Technicians reach this handle between full rows of plugs and pull it to release and withdraw one. Sizes are in mm from the middle of the handle's root, x outward, z up.

- It is carried by two steel prongs 0.4 thick, their middles stepping in from y ±8.93 to ±8.33 over the first 1 mm, ending at x 6.2, from z −4.6 to 0. Each has two slots, 1.2 x 2.8 high, at x 2.6 and 4.7.
- A rubber cable boot, 6.2 across at most, runs below along z −4.35 to x 36.4.
- Room: 19 wide, up to z 2.5, down to z −11, out to x 62.
- Pull: 30 N, with 2.3 of travel.
- It should give way when cables press on it, and not slip in the fingers.
- 0 to 70 °C.
- 200,000 a year.

A handle that yields to its neighbours but passes on a straight pull can be a flat strap of TPU. I mould it over the prongs, so there is nothing to fasten. The plastic flows through the slots and locks there.

Cheeks reach down around the prongs, with 0.8 to 1 mm of plastic on each face beyond their step, and the root is 18.7 wide. They run out into a strap 2.2 thick. At 54 long it passes the boot's end by 17.6, which leaves a free end to grasp.

A window 29 x 13 above the boot lets the cable move and saves material. The two strips beside it keep about 12 mm², so 30 N makes 2.5 MPa. A shallow channel in the root clears the boot.

Four grooves across the top give grip. The outer end has 5 mm corners, and the rims are rounded by 0.5 for the fingers.

The part in FreeCAD (millimetres):

```python
"""Pull tab. About the middle of its root. The two steel prongs are moulded into its cheeks."""

from math import atan2, radians, sin, tan
import FreeCAD as App
import Part
from FreeCAD import Vector

half = 18.35 / 2
draft = 0.5
gap = 0.1
sheet = 0.4
bend_r = 0.4
arm_y = half - gap / 2 - sheet / 2
joggle, joggle_angle, prong_x, prong_z, prong_slots, prong_slot = 0.6, 30, 73.8, (4.8, 9.4), (70.2, 72.3), (1.2, 2.8)
tab_x, tab_z, tab_l, tab_t, tab_half, tab_end_half, tab_neck, tab_end_r, tab_edge_r = 67.6, 9.4, 54, 2.2, 9.35, 8.5, (31, 38), 5, 0.5
cheek_line = [(0, -7.2), (4, -7.2), (10, -1.6), (19, -tab_t / 2)]
window_x, window_size, grip_x, grip_pitch = 20, (29, 13), 40, 3
axis_z = 5.05
boot_d = 6.2
OUT = 12


def mirrored(points):
    return [(x, -y) for x, y in points] + points[::-1]


def run(rise, angle):
    return rise / tan(radians(angle))


def rounded(points, radii):
    """Closed wire through the points, each corner rounded to its radius (0 keeps it sharp)."""
    corners = []
    for k, (p, r) in enumerate(zip(points, radii)):
        u = (points[k - 1] - p).normalize()
        v = (points[(k + 1) % len(points)] - p).normalize()
        angle = u.getAngle(v) / 2
        setback = r / tan(angle)
        middle = p + (u + v).normalize() * (r / sin(angle) - r)
        corners.append((p + u * setback, middle, p + v * setback))
    edges = []
    for k, (start, middle, end) in enumerate(corners):
        edges.append(Part.LineSegment(corners[k - 1][2], start).toShape())
        if radii[k] > 0:
            edges.append(Part.Arc(start, middle, end).toShape())
    return Part.Wire(edges)


def make_prong():
    """The steel prong on the +y side, a joggled sheet with two slots that key the tab."""
    bottom, top = prong_z[0] - tab_z, prong_z[1] - tab_z
    middle, end = (bottom + top) / 2, prong_x - tab_x
    mitre = sheet / 2 * tan(radians(joggle_angle / 2))
    joggle_x = run(joggle, joggle_angle)
    y0, y1 = arm_y + sheet / 2, arm_y - sheet / 2
    outer = [(-1, y0), (mitre, y0), (joggle_x + mitre, y0 - joggle), (end, y0 - joggle)]
    inner = [(-1, y1), (-mitre, y1), (joggle_x - mitre, y1 - joggle), (end, y1 - joggle)]
    profile = rounded(
        [Vector(x, y, bottom) for x, y in outer + inner[::-1]],
        [0, bend_r + sheet, bend_r, 0] * 2,
    )
    prong = Part.Face(profile).extrude(Vector(0, 0, top - bottom))
    tip = [e for e in prong.Edges if e.CenterOfMass.x > end - 0.01 and abs(e.Length - sheet) < 0.01]
    prong = prong.makeFillet(0.8, tip)

    r = prong_slot[0] / 2
    h = prong_slot[1] / 2 - r
    for slot_x in prong_slots:
        x = slot_x - tab_x
        a, b = Vector(x - r, 0, middle - h), Vector(x + r, 0, middle - h)
        c, d = Vector(x + r, 0, middle + h), Vector(x - r, 0, middle + h)
        slot = Part.Wire([
            Part.Arc(a, Vector(x, 0, middle - h - r), b).toShape(),
            Part.LineSegment(b, c).toShape(),
            Part.Arc(c, Vector(x, 0, middle + h + r), d).toShape(),
            Part.LineSegment(d, a).toShape(),
        ])
        prong = prong.cut(Part.Face(slot).extrude(Vector(0, OUT, 0)))
    return prong


prong, face = make_prong(), tab_t / 2


# plan, drafted both ways from the middle plane
def plan(z):
    """Outline of the tab at height z."""
    inset = abs(z) * tan(radians(draft))
    shift = inset * tan(atan2(tab_half - tab_end_half, tab_neck[1] - tab_neck[0]) / 2)
    outline = mirrored([
        (inset, tab_half - inset),
        (tab_neck[0] - shift, tab_half - inset),
        (tab_neck[1] - shift, tab_end_half - inset),
        (tab_l - inset, tab_end_half - inset),
    ])
    radii = [0, 10 - inset, 10 + inset, tab_end_r - inset]
    return rounded([Vector(x, y, z) for x, y in outline], radii + radii[::-1])


tab = Part.makeLoft([plan(-OUT), plan(0), plan(OUT)], True, True)

# side view, with the cheeks at the root
side = [(-1, face), (-1, cheek_line[0][1]), *cheek_line[1:], (tab_l + 1, -face), (tab_l + 1, face)]
side = rounded([Vector(x, -OUT, z) for x, z in side], [0, 0, 3, 6, 20, 0, 0])
tab = tab.common(Part.Face(side).extrude(Vector(0, 2 * OUT, 0)))

# outer rims, but for the root
rims = [
    e for e in tab.Edges
    if e.CenterOfMass.x > gap and min(abs(v.Z) for v in e.Vertexes) > 1
    and (abs(e.CenterOfMass.y) > 1 or e.CenterOfMass.x > tab_l - 1)
]
tab = tab.makeFillet(tab_edge_r, rims)

# room between the cheeks
cheek_y = tab_half - tab_t
flare = (OUT - face) * tan(radians(draft))
room = Part.makePolygon([
    Vector(-1, -cheek_y, -face),
    Vector(-1, cheek_y, -face),
    Vector(-1, cheek_y + flare, -OUT),
    Vector(-1, -cheek_y - flare, -OUT),
    Vector(-1, -cheek_y, -face),
])
tab = tab.cut(Part.Face(room).extrude(Vector(tab_neck[0] + 1, 0, 0))).removeSplitter()

# window
window_half = (window_size[0] / 2 + gap, window_size[1] / 2 + gap)
x0, x1 = window_x - window_size[0] / 2, window_x + window_size[0] / 2
y0, y1 = -window_size[1] / 2, window_size[1] / 2
window = rounded([Vector(x, y, -OUT) for x, y in ((x0, y0), (x1, y0), (x1, y1), (x0, y1))], [3] * 4)
tab = tab.cut(Part.Face(window).extrude(Vector(0, 0, 2 * OUT)))
rims = [
    e for e in tab.Edges
    if abs(e.CenterOfMass.x - window_x) < window_half[0]
    and abs(e.CenterOfMass.y) < window_half[1]
    and abs(e.CenterOfMass.z) > 1
]
tab = tab.makeFillet(tab_edge_r, rims)

# grip
for k in range(4):
    tab = tab.cut(Part.makeCylinder(0.5, 11, Vector(grip_x + k * grip_pitch, -11 / 2, face), Vector(0, 1, 0)))

# clears the boot
tab = tab.cut(Part.makeCylinder((boot_d + 1) / 2, window_x, Vector(window_x, 0, axis_z - tab_z), Vector(-1, 0, 0)))

tab = tab.cut(prong).cut(prong.mirror(Vector(0, 0, 0), Vector(0, 1, 0)))

result = tab
Part.show(result)
```
